Each motor of a two-wheeled robot hangs below a flat deck and carries its wheel directly on the shaft. Design the piece that holds the motor to the deck; one design should serve both sides. Take the motor's flange face and shaft axis as datum, with "outward" toward the wheel.

The flange is NEMA 17: 42.3 mm square, four M3 threads on a 31 mm square, and a pilot of 22 mm diameter, 2 mm high. The deck's underside is 31 mm above the axis. It has four M3 clearance holes, 5.5 and 17.5 mm inward of the flange face and 16 mm either side of the axis, with screws from above and nuts below. A shaft coupler of 11.5 mm diameter starts 3.5 mm outward, and the tyre 7.8 mm outward.

Worst loads: 56 N upward at the tyre's middle, 21 mm outward, and 0.4 N m about the shaft. Dry indoor use. 4,000 a year.

A right angle does this job with one bend: 2.5 mm aluminium 5052, which bends without cracking at a 2.5 mm inside radius. The blank is laser-cut, bent, then drilled and countersunk, and anodised black.

The upright plate is 42 mm wide, like the motor, with a 22.6 mm hole round the pilot. It fills the first 2.5 mm outward of the flange, which leaves 1 mm to the coupler. The motor screws are countersunk flush, so the full 5.3 mm to the tyre stays free.

The foot turns inward over the motor and is 25 mm long. Its first holes lie 8 mm from the plate's outer face, where the flat of an M3 nut just clears the bend.

At that row the wheel load has a lever of 26.5 mm: 56 x 26.5 = 1,480 N mm. Between the two holes and the edges 35.2 mm of width remains, so the stress is 40 MPa against a yield near 190 MPa.

CAD program (CadQuery, mm):

```python
"""Bracket. The motor's axis is z, the outer face z = 0, and the foot lies toward +x."""

import cadquery as cq

SIDES = (-1, 1)  # left, right
M3_CLEAR = 3.4
COUNTERSINK = 6.8
MOTOR_HOLES = 31
MOTOR_FACE_X = 56
BRACKET_T, BRACKET_W, BRACKET_BEND, BRACKET_CORNER = 2.5, 42, 2.5, 4
BRACKET_RISE = 31  # from the axle to the base deck
FOOT_L = 25
FOOT_HOLES_X, FOOT_HOLES_Y = (50.5, 38.5), 32
PILOT_HOLE = 22.6  # round the NEMA 17 pilot

FOOT_HOLES = [(x, y * FOOT_HOLES_Y / 2) for x in FOOT_HOLES_X for y in SIDES]

inside = BRACKET_RISE - BRACKET_T
bracket = (
    cq.Workplane("XZ")
    .polyline([(-BRACKET_W / 2, 0), (BRACKET_RISE, 0), (BRACKET_RISE, FOOT_L), (inside, FOOT_L), (inside, BRACKET_T), (-BRACKET_W / 2, BRACKET_T)])
    .close()
    .extrude(BRACKET_W / 2, both=True)
    .edges(cq.selectors.NearestToPointSelector((inside, 0, BRACKET_T)))
    .fillet(BRACKET_BEND)
    .edges(cq.selectors.NearestToPointSelector((BRACKET_RISE, 0, 0)))
    .fillet(BRACKET_BEND + BRACKET_T)
    .edges("(|Z and <X) or (|X and >Z)")
    .fillet(BRACKET_CORNER)
)
bracket = (
    bracket.faces("<Z")
    .workplane(origin=(0, 0, 0))
    .hole(PILOT_HOLE, BRACKET_T)
    .rarray(MOTOR_HOLES, MOTOR_HOLES, 2, 2)
    .cskHole(M3_CLEAR, COUNTERSINK, 90, BRACKET_T)
)
bracket = (
    bracket.faces(">X")
    .workplane(origin=(0, 0, 0))
    .pushPoints([(y, MOTOR_FACE_X + BRACKET_T - x) for x, y in FOOT_HOLES])
    .hole(M3_CLEAR, BRACKET_T)
)

result = bracket
```
